- Closes a robotic mower's electronics box against hose jets and carries its body. 100,000 a year.
- Datum: ground under the front axle's middle; x left, y rearward, z up.
- Box: x ±126, y −98 to 330, corner radii 35 front, 75 rear; flange 16 wider. Lid seats at z 172.3 on a 3 mm cord squeezed to 2.3. Screws 3.9: (±55,−109.5), (±137.5,−58/58/115/188/255), (±112,316), (±40,341.5). Pegs 4: (20,−109.5), (20,341.5).
- Body: 8 mm bosses end at z 196, screwed from below (3.9): (±95,−124), (±153,150), (±152,225); 59 N each at worst.
- Inside: wiring to z 190, beside the motor to z 197; motor, 37 wide, to z 224 at (0,290); the box's well round the turning shaft, 74 wide and back to y 103, to z 198, with a clip on it to z 199.
- Turning shaft 9.5 at (−62,60), O-ring at z 207.
- Grommet hole 16, grip 3, at (−30,−76); snap vent 10 at (15,110), with an O-ring 10 x 1.5 under its head.
- Antenna below, z 190: 2.9 screws 33 from (−55,205), at 90°, 210°, 330°.
- Speaker above, z 212: 2.9 screws at (16,−83), (16,−45).
- Above: tray at z 213 over x 34–118, y 6–130; cover at z 235 over the motor.

Glass-filled polypropylene suits a wet, unseen cover: it takes up almost no water, stays stiff and lets the antenna's signals through. It is injection moulded in one piece.

Roof and flange are 4 mm thick. Ribs 6 and 7 mm deep stiffen the roof from inside and end at z 194 or higher, above the wiring under them and beside the well. Sixteen screws press the flange on the cord. A round hole fits one peg and a slot the other, so moulding shrinkage cannot jam them.

The roof lies at z 205, under the tray. Only the motor needs more height, so a dome 41 mm wide inside rises to z 225 over it.

Six towers outside the seal carry the body, so its screws never enter the dry space. Each has a funnel that guides the boss and a 3 mm seat; 59 N under a screw head is about 2 MPa. The shaft runs in a collar with a 9.7 mm bore, 13 mm long, which gives the O-ring a smooth wall.

CAD program (CadQuery, mm):

```python
"""Lid."""

import math
import cadquery as cq

CASE = 4
WALL = 3
DRAFT = 1
LEAN = math.tan(math.radians(DRAFT))
BIG, SMALL = 3.9, 2.9  # thread-forming screws
PILOT = {BIG: 3.1, SMALL: 2.3}
CLEAR = {BIG: 4.4, SMALL: 3.3, 3: 3.4, 4: 4.5}
BOSS = {BIG: 8, SMALL: 6}
SHELL_SCREWS, SHELL_SEAT_Z = [(95, -124), (153, 150), (152, 225)], 196
DIAL_X, DIAL_Y = -62, 60


def polar(r, angle, x=0, y=0):
    return x + r * math.cos(math.radians(angle)), y + r * math.sin(math.radians(angle))


def both(points):
    """The points and their mirror images on the other side of the centre line."""
    return [(side * x, y) for x, y in points for side in (1, -1)]


def plate(w, l, r, z, at=(0, 0)):
    """The outline of a level rectangle with round corners."""
    corners = [(at[0] + i * w / 2, at[1] + j * l / 2, z) for i, j in ((-1, -1), (1, -1), (1, 1), (-1, 1))]
    wire = cq.Wire.makePolygon([cq.Vector(*p) for p in corners], close=True)
    return wire.fillet2D(r, wire.Vertices()) if r else wire


def block(w, l, r, root, tip, at=(0, 0), lean=LEAN):
    """A drafted block, w by l at its tip."""
    grow = lean * abs(tip - root)
    return cq.Solid.makeLoft([plate(w + 2 * grow, l + 2 * grow, r and r + grow, root, at), plate(w, l, r, tip, at)], True)


def post(at, root, tip, d, lean=LEAN):
    """A drafted boss or cored hole, d across at its tip."""
    height = abs(tip - root)
    return cq.Solid.makeCone(d / 2 + lean * height, d / 2, height, cq.Vector(*at, root), cq.Vector(0, 0, tip - root))


def pin(at, z0, z1, d):
    return cq.Solid.makeCylinder(d / 2, abs(z1 - z0), cq.Vector(*at, min(z0, z1)))


def rib(a, b, root, tip, t):
    """A drafted rib from a to b, t thick at its tip."""
    middle, angle = ((a[0] + b[0]) / 2, (a[1] + b[1]) / 2), math.degrees(math.atan2(b[1] - a[1], b[0] - a[0]))
    place = cq.Location(cq.Vector(*middle, 0), cq.Vector(0, 0, 1), angle)
    return block(math.dist(a, b), t, 0, root, tip, lean=0.6 * LEAN).moved(place)


def spun(points, at=(0, 0)):
    """A body of revolution about an upright axis, from its radii and heights."""
    return cq.Workplane("XZ", origin=(*at, 0)).polyline(points).close().revolve(360, (0, 0, 0), (0, 1, 0)).val()


def group(*solids):
    """Several solids on one workplane, to be joined or cut together."""
    return cq.Workplane("XY").newObject(list(solids))


DIAL = (DIAL_X, DIAL_Y)
SHAFT_D = 9.5
TUB_X = 126
TUB_FRONT = -98
TUB_BACK = 330
TUB_RADII = (35, 75)
FLANGE_W = 16
SEAT_Z = 172.3
LID_Z = 205
LID_SCREWS = both([(55, -109.5), (137.5, -58), (137.5, 58), (137.5, 115), (137.5, 188), (137.5, 255), (112, 316), (40, 341.5)])
LID_PEGS, PEG_D = [(20, -109.5), (20, 341.5)], 4
STEER = (0, 290)
ANTENNA, ANTENNA_Z = (-55, 205), 190
ANTENNA_SCREWS = [polar(33, 90 + 120 * k, *ANTENNA) for k in range(3)]
NOSE_LEAD, SPEAKER = (-30, -76), (16, -64)
SPEAKER_Z, SPEAKER_EARS = LID_Z + 7, [(0, -19), (0, 19)]
SPEAKER_SCREWS = [(SPEAKER[0] + x, SPEAKER[1] + y) for x, y in SPEAKER_EARS]
GROMMET_D = 16
GROMMET_T = 3
VENT = (15, 110)
VENT_D = 10
VENT_SEAT = 1.15


def tub_plate(grow, z):
    x, front, back = TUB_X + grow, TUB_FRONT - grow, TUB_BACK + grow
    wire = cq.Wire.makePolygon([cq.Vector(*p, z) for p in ((-x, front), (x, front), (x, back), (-x, back))], close=True)
    wire = wire.fillet2D(TUB_RADII[0] + grow, [v for v in wire.Vertices() if v.Center().y < 0])
    return wire.fillet2D(TUB_RADII[1] + grow, [v for v in wire.Vertices() if v.Center().y > back - 1])


def tub_block(grow, root, tip):
    return cq.Solid.makeLoft([tub_plate(grow + LEAN * abs(tip - root), root), tub_plate(grow, tip)], True)


def grommet_hole(at, z):
    """Through a wall whose underside lies at z, sunk to the grommet's grip."""
    return spun([(0, z), (GROMMET_D / 2, z), (GROMMET_D / 2, z + GROMMET_T), (GROMMET_D / 2 + 3, z + GROMMET_T), (GROMMET_D / 2 + 3.5, z + CASE), (0, z + CASE)], at)


def seat(z0, z1, d, at=(0, 0)):
    """A bore from its mouth z0 up to its shoulder z1, with a lead-in."""
    return spun([(0, z0), (d / 2 + 0.5, z0), (d / 2, z0 + 0.5), (d / 2, z1), (0, z1)], at)


flange, under = SEAT_Z + CASE, LID_Z - CASE
room = (
    cq.Workplane(obj=tub_block(-CASE, SEAT_Z - 1, under))
    .union(group(post(STEER, under - 1, LID_Z + 20, 41)))
    .cut(group(
        *(rib((-130, y), (130, y), under + 1, under - 7, 2.2) for y in (-45, 10, 140, 252)),
        *(rib((x, -100), (x, 252), under + 1, under - 6, 2.2) for x in (-108, 45, 100)),
    ))
    .cut(group(*(post(at, under + 1, ANTENNA_Z, BOSS[SMALL]) for at in ANTENNA_SCREWS)))
)

lid = (
    cq.Workplane(obj=tub_block(0, SEAT_Z + 1, LID_Z))
    .union(group(
        tub_block(FLANGE_W, SEAT_Z, flange),
        post(STEER, LID_Z - 1, LID_Z + 23, 48),
        post(DIAL, LID_Z - 1, LID_Z + 9, 15),
    ))
    .union(group(*(post(at, LID_Z - 1, SPEAKER_Z, BOSS[SMALL]) for at in SPEAKER_SCREWS)))
)

# towers that carry the shell, each with a funnel for its boss
for x, y in both(SHELL_SCREWS):
    foot = (x * 0.88, y) if y > 0 else (x * 0.97, y + 17)
    web = (x * 0.82, y) if y > 0 else (x * 0.95, y + 28)
    funnel = post((x, y), SHELL_SEAT_Z + 6, SHELL_SEAT_Z, BOSS[BIG] + 0.6, 0.4)
    lid = lid.union(group(
        post((x, y), SEAT_Z, SHELL_SEAT_Z + 5, 15.3).cut(funnel),
        rib((x, y), foot, SEAT_Z, flange - 0.2, 14),
        rib((x, y), web, SEAT_Z + 1, SHELL_SEAT_Z - 3, 2),
    ))

lid = (
    lid.cut(group(*room.vals(), *(post(at, SEAT_Z - 1, SHELL_SEAT_Z - WALL, 10) for at in both(SHELL_SCREWS))))
    .cut(group(
        *(pin(at, SEAT_Z, SHELL_SEAT_Z, CLEAR[BIG]) for at in LID_SCREWS + both(SHELL_SCREWS)),
        seat(under, LID_Z + 9, SHAFT_D + 0.2, DIAL),
    ))
    .cut(group(
        pin(LID_PEGS[0], SEAT_Z, flange, PEG_D + 0.3),
        block(PEG_D + 0.3, PEG_D + 2, PEG_D / 2, SEAT_Z - 1, flange, LID_PEGS[1]),
    ))
    .cut(group(
        grommet_hole(NOSE_LEAD, under),
        pin(VENT, under, LID_Z, VENT_D),
        pin(VENT, LID_Z - VENT_SEAT, LID_Z, VENT_D + 4.4),
        *(pin(at, ANTENNA_Z, ANTENNA_Z + 10, PILOT[SMALL]) for at in ANTENNA_SCREWS),
    ))
    .cut(group(*(pin(at, SPEAKER_Z - 9, SPEAKER_Z, PILOT[SMALL]) for at in SPEAKER_SCREWS)))
)

result = lid
```
